A two-blade tail rotor turns at 6,190 rpm and must push up to 28 N, half of it from each blade. It works mostly one way but also has to push back: pitch runs from −10 to +25 degrees.

Distances are from the tail shaft's axis. Each blade sits in a fork with a 7 mm slot and turns about a bolt at 54 mm, which runs in a steel bush of 8 mm outside diameter. The slot's bottom is at 42 mm. A 15.2 mm bore runs out along the fork's middle, so each cheek can touch the blade only on two lands, 6.7 to 11.5 mm to either side of the middle line. If the blade strikes something it must swing about the bolt, by 98 degrees one way and 72 the other, without jamming. Seen from above, the main rotor's tips pass 225 mm ahead of the tail shaft, and the two discs mustn't overlap.

Blades break in rough landings, and a new one must match the old one's mass without hand work. Stones, spray and sun. 240 a year, plus spares.

Equal mass without hand work calls for a mould, and the pull calls for fibres: glass-filled nylon, PA6-GF30, in a grade stabilised against sunlight and gated at the root so that they lie along the blade.

The tip is at 185 mm, which leaves 40 mm between the discs, seen from above. The section is symmetric, since the blade pushes both ways, up to 40 mm wide and 4.3 mm thick, with a 1 mm trailing edge that the mould can fill.

The root is a disc, 22 mm across and 6.9 mm thick, in the 7 mm slot. Being round, it clears the slot's bottom by 1 mm at every angle. A ring is cored from each face, leaving a 3 mm web and walls near 2 mm, so the thick root doesn't sink. Its rim has 2 degrees of draft.

About 20 g centred 115 mm out pulls 0.02 × 0.115 × 648² = 0.97 kN. On the bush that is 18 MPa. Where the blade leaves the root, pull and thrust together make about 40 MPa.

Nylon draws water from the air, in this grade about 2% of its mass. A blade fresh from the mould is therefore 0.4 g lighter than the old one across the hub, which shakes the tail with 0.0004 × 0.115 × 648² = 19 N. So the mould alone misses the equal mass: new blades are kept in warm, damp air until they hold 2% water, then packed in sealed bags. An old blade that has stayed wet weighs more still; then both are changed.

CAD program (FreeCAD, mm):

```python
"""Tail blade. Moulded in PA6-GF30, stabilised against sunlight and gated at the root, then conditioned to 2% water and packed in a sealed bag. The flat, round root lies on both lands of each cheek; 1 kN bears on the bush with 19 MPa."""

import math
import FreeCAD as App
import Part
from FreeCAD import Vector

Z = Vector(0, 0, 1)
TAIL_GRIP_BOLT, TAIL_GRIP_SLOT = 54, 7  # the fork; blade and fork together pull 1.8 kN on its thrust bearing, which bears 9
ROOT_PLAY = 0.1
TAIL_BLADE = [(54, 20, 4.2, 9.5), (85, 40, 4.3, 11), (170, 38, 3.6, 10), (185, 28, 2.6, 4)]
TAIL_ROOT_D, TAIL_ROOT_DRAFT, BLADE_BUSH_D = 22, 2, 8
TAIL_ROOT_CORE, TAIL_ROOT_WEB = (5.8, 9), 3  # radii of the ring that is cored out of each face


def cos(a):
    return math.cos(math.radians(a))


def aerofoil(u, chord, thick, lead, trailing):
    """A symmetric NACA section across x at u, its nose on -y."""
    shares = [1 - cos(a) for a in range(0, 91, 9)]
    half = lambda f: 5 * (thick - trailing * 0.3) * (0.2969 * math.sqrt(f) - 0.126 * f - 0.3516 * f ** 2 + 0.2843 * f ** 3 - 0.1036 * f ** 4) + trailing * f / 2
    top = [Vector(u, chord * f - lead, half(f)) for f in shares]
    points = top[::-1] + [Vector(p.x, p.y, -p.z) for p in top[1:]]
    curve = Part.BSplineCurve()
    curve.interpolate(Points=points, Parameters=[float(i) for i in range(len(points))])
    return Part.Wire([curve.toShape(), Part.makeLine(points[-1], points[0])])


half, rim = (TAIL_GRIP_SLOT - ROOT_PLAY) / 2, TAIL_ROOT_D / 2
face, (hub, wall) = rim - half * math.tan(math.radians(TAIL_ROOT_DRAFT)), TAIL_ROOT_CORE

wing = Part.makeLoft([aerofoil(*s, 1.0) for s in TAIL_BLADE], True, True)
lower = Part.makeCone(face, rim, half, Vector(TAIL_GRIP_BOLT, 0, -half))
upper = Part.makeCone(rim, face, half, Vector(TAIL_GRIP_BOLT, 0, 0))
wing = wing.fuse(lower.fuse(upper)).removeSplitter()

floor = Vector(TAIL_GRIP_BOLT, 0, TAIL_ROOT_WEB / 2)
depth = half - TAIL_ROOT_WEB / 2
core = Part.makeCone(wall, wall + rim - face, depth, floor).cut(
    Part.makeCone(hub, hub - rim + face, depth, floor))
wing = wing.cut(core).cut(core.mirror(Vector(0, 0, 0), Z))

bore = Part.makeCylinder((BLADE_BUSH_D - 0.06) / 2, 2 * half + 2, Vector(TAIL_GRIP_BOLT, 0, -half - 1))
result = wing.cut(bore).removeSplitter()
Part.show(result)
```
